Behind the aft hinge of a boat's folding keel, a gap between hull and keel has to be streamlined by a fixed piece that carries no keel load. Take as datum the underside of the hinge's steel base and the aft face of its last cheek: the base runs 49 mm aft of that face, the hull's bottom on the centreline then lies 10 mm above the datum and rises to 23 mm at 380 mm aft, and the keel's fin, 120 mm thick with its trailing edge 406 mm aft, swings sideways through 90 degrees with its top 74 mm below the datum. The hull flexes a little against the base, sea water passes at up to 14 knots, and the yearly need is 6.

The piece must follow a hull that curves both ways, at six a year, so I print it in PA12 and paint it. It is the tail of a foil section 112 mm thick, a little slimmer than the fin below, and about 374 mm long with a blunt edge 8 mm wide.

It is a cup, open at the top, with a front wall and floor of 6 mm and sides of about 7 mm; the last 31 mm of its tail is solid. Its floor lies 71 mm below the datum, which leaves 3 mm over the swinging fin. The front wall stands 6 mm behind the hinge cheek.

It is bonded only to the underside of the steel base, over the first 44 mm or so. The rest of its rim copies the hull's bottom but stops 1.5 mm short of it. If it touched, movement between base and hull would load the thin walls and the bond; with the gap, the keel's load passes it by.

The part in CadQuery (millimetres):

```python
"""Tail fairing. x runs aft from the boat's bow tip, y to starboard, z up from the underside of the keel's pod.
The brief's datum, the underside of the hinge's base and the aft face of its last cheek, lies at z 1319 and x 3090.5."""

import math
import cadquery as cq

GLUE = 0.1  # bond line


def span(x0, x1, y0, y1, z0, z1):
    return cq.Workplane("XY").box(x1 - x0, y1 - y0, z1 - z0, centered=False).translate((x0, y0, z0))


LENGTH, BEAM = 5800, 1110
STEM_HEAD = 268
SHEER = [(STEM_HEAD, 7, 2012), (300, 31, 2017), (400, 78, 2031), (800, 215, 2070), (1330, 330, 2094), (1870, 425, 2110), (2560, 515, 2124),
         (3050, 548, 2131), (3550, BEAM / 2, 2135), (4150, 530, 2130), (4760, 462, 2121), (5300, 382, 2115), (LENGTH, 292, 2112)]
BOTTOM = [(STEM_HEAD, 268, 1486, 1, 20), (300, 282, 1438, 3, 30), (400, 284, 1408, 8, 60), (800, 215, 1366, 20, 100), (1330, 120, 1332, 30, 95), (1870, 45, 1318, 34, 90),
          (2560, 0, 1317, 32, 105), (3050, 0, 1326, 26, 115), (3550, 0, 1346, 22, 110), (4150, 0, 1386, 18, 80), (4760, 0, 1436, 14, 45), (5300, 5, 1480, 12, 25), (LENGTH, 12, 1522, 12, 18)]


def faired(rows, x):
    """The row at x, on curves that pass through the given rows and never overshoot them."""
    rates = [[(v - u) / (b[0] - a[0]) for u, v in zip(a, b)] for a, b in zip(rows, rows[1:])]
    slopes = [rates[0], *([2 * p * q / (p + q) if p * q > 0 else 0 for p, q in zip(a, b)] for a, b in zip(rates, rates[1:])), rates[-1]]
    k = min(max(sum(r[0] <= x for r in rows) - 1, 0), len(rows) - 2)
    h = rows[k + 1][0] - rows[k][0]
    t = (x - rows[k][0]) / h
    return [(1 + 2 * t) * (1 - t) ** 2 * a + t * (1 - t) ** 2 * h * p + t * t * (3 - 2 * t) * b + t * t * (t - 1) * h * q
            for a, b, p, q in zip(rows[k], rows[k + 1], slopes[k], slopes[k + 1])][1:]


def stations(rows, first, last, split):
    """Places to loft through: first, last and the rows between them, each bay divided into steps of split at most."""
    xs = [first, *(r[0] for r in rows if first + 10 < r[0] < last - 10), last]
    return [a + (b - a) * k / n for a, b in zip(xs, xs[1:]) for n in [math.ceil((b - a) / split)] for k in range(n)] + [last]


def hull_station(x):
    (half, top), (rake, keel, flare, bilge) = faired(SHEER, x), faired(BOTTOM, x)
    lean = rake / (top - keel)
    net = [(0, keel), (0.55 * half, keel + 0.25 * bilge), (half - flare, keel + bilge), (half - 0.6 * flare, keel + 0.45 * (top - keel)), (half, top + 1)]
    starboard = [cq.Vector(x - lean * (top - z), y, z) for y, z in net]
    port = [cq.Vector(p.x, -p.y, p.z) for p in starboard[::-1]]
    return cq.Wire.assembleEdges([cq.Edge.makeBezier(starboard), cq.Edge.makeLine(starboard[-1], port[0]), cq.Edge.makeBezier(port)])


def hull_body():
    """The hull to just over the sheer."""
    return cq.Workplane(obj=cq.Solid.makeLoft([hull_station(x) for x in stations(SHEER, STEM_HEAD, LENGTH, 280)]))


def foil(z, nose, tail, thick, wall=0, edge=2.5):
    """A symmetric section with a blunt trailing edge; with a wall, the room inside it."""
    bulge = (thick / 2 - wall) / 0.75
    tail -= max(wall - 1, 0) * (tail - nose) / thick * 0.8
    nose += wall
    side = [(nose, 0), (nose + 0.05 * bulge, bulge), (nose + 0.47 * (tail - nose), bulge), (tail, edge if not wall else 1.5)]
    port = [(x, -y) for x, y in side[::-1]]
    return cq.Workplane("XY", origin=(0, 0, z)).bezier(side).lineTo(*port[0]).bezier(port).close()


KEEL_X = 2910
KEEL_PAD = (460, 200)
KEEL_PAD_Z = 1340
BEDDING = 1
HINGES = (KEEL_X - 130, KEEL_X + 130)
HINGE_Z = 1185
FIN_ROUND = 60
BASE = 20
CHEEK = 20
KNUCKLE = 60
BASE_Z, JAW = KEEL_PAD_Z - BEDDING - BASE, KNUCKLE + 1
PIN_LENGTH = JAW + 2 * CHEEK
FAIRING_Z, FAIRING_GAP = HINGE_Z + FIN_ROUND + 3, 1.5
first = HINGES[1] + PIN_LENGTH / 2 + 6
last = 3600

stub = (2600, 3470, 112)
room = foil(FAIRING_Z + 6, *stub, wall=6).extrude(120).intersect(span(first + 6, last - 6, -100, 100, FAIRING_Z, 1500))
cup = (
    foil(FAIRING_Z, *stub, edge=4)
    .extrude(120)
    .intersect(span(first, last, -100, 100, FAIRING_Z, FAIRING_Z + 120))
    .cut(room)
    .cut(span(KEEL_X - KEEL_PAD[0] / 2 - 1, KEEL_X + KEEL_PAD[0] / 2 + 1, -100, 100, BASE_Z - GLUE, 1500))
    .cut(hull_body().translate((0, 0, -FAIRING_GAP)))
)

result = cup
```
